At the bottom of its travel, the lower carriage of a wafer lift lands on two urethane bumpers, 16 mm across and 20 mm high with M5 studs 8 mm long; this piece carries them at x ±20, y 30, 19 mm above the base plate (x sideways, y forward from the ball screw's axis). It stands on the base, whose M5 screws come up at x ±10, y 30, and holds the foot of a flat front cover, back face at y 39.5, by M3 screws at x 0 and ±26, 8 mm up; the screw's bearing block ends at y 18 behind it, and the carriage comes down round it with a gap 68 mm wide. Running into the stops at full speed puts an estimated 2.6 kN on the pair of bumpers, and 200 pieces are needed a year.

The bar has to fit the carriage's 68 mm gap and still seat both bumpers, which together span 56 mm. At 62 mm wide it leaves 3 mm outside each bumper and 3 mm to the carriage on either side.

From front to back it runs from y 22 to 39.5. Each bumper then rests on it with its whole face, the front meets the cover, and 4 mm stays free to the bearing block.

It is a plain block, milled from aluminium 6061-T6. A crash presses it straight down on the base with 2600 N / (62 x 17.5 mm) = 2.4 MPa, so the two M5 screws only hold it in place. Its height of 19 mm puts the bumpers at their level.

The threads from above, below and in front are spread sideways. Even the closest, a bumper's and a cover screw's, keep more than 2 mm of metal between them.

CAD program (CadQuery, mm):

```python
"""Stop bar. x = y = 0 is the ball screw's axis; z = 0 is the underside of the base plate, 10 below the bar's foot."""

import cadquery as cq


def both(*points):
    """Each point and its mirror image in x."""
    return [(side * x, *rest) for x, *rest in points for side in (-1, 1)]


PITCH = {2: 0.4, 3: 0.5, 4: 0.7, 5: 0.8, 6: 1, 8: 1.25, 12: 1}  # coarse, but for M12 x 1
BASE_T = 10
SEAT_Y = 17
BLOCK_H = 13
PLATE_BACK = SEAT_Y + BLOCK_H
LOWER_H, LOWER_Z = 155, 135.5
STROKE_START = -21
LIMIT_GAP = 1
OVERTRAVEL = 12
LOW_LIMIT = STROKE_START - LIMIT_GAP
LOWEST = LOW_LIMIT - OVERTRAVEL
BUMPER_D, BUMPER_H, BUMPER_STUD, BUMPER_X = 16, 20, 8, 20  # a run at full speed and peak torque presses a pair in by 3.3, with 2.6 kN
LOW_BUMPERS = both((BUMPER_X, PLATE_BACK))
NOTCH_TOP = 25 - LOWER_H / 2
STRIKER_Y = PLATE_BACK - BUMPER_D / 2
BAR_W, BAR_BACK, BAR_TOP = 62, STRIKER_Y, LOWER_Z + LOWEST + NOTCH_TOP - BUMPER_H
BAR_SCREWS = both((10, PLATE_BACK))
COVER_Y = 39.5
COVER_LOW = [(k * 26, 18) for k in (-1, 0, 1)]


def tap(mouth, points, m, depth, way=1):
    """Blind tapped holes, drilled three pitches deeper than their thread; way is 1 along the normal of mouth, -1 against it."""
    thread = mouth.pushPoints(points).circle(m / 2).extrude(way * depth)
    core = mouth.pushPoints(points).circle((m - PITCH[m]) / 2).extrude(way * (depth + 3 * PITCH[m]))
    return thread.union(core)


bottom = cq.Workplane("XY", origin=(0, 0, BASE_T))
top = cq.Workplane("XY", origin=(0, 0, BAR_TOP))
front = cq.Workplane("XZ", origin=(0, COVER_Y, 0))

result = (
    bottom.center(0, (BAR_BACK + COVER_Y) / 2)
    .rect(BAR_W, COVER_Y - BAR_BACK)
    .extrude(BAR_TOP - BASE_T)
    .cut(tap(bottom, BAR_SCREWS, 5, 13))
    .cut(tap(top, LOW_BUMPERS, 5, BUMPER_STUD + 1.5, way=-1))
    .cut(tap(front, COVER_LOW, 3, 9))
)
```
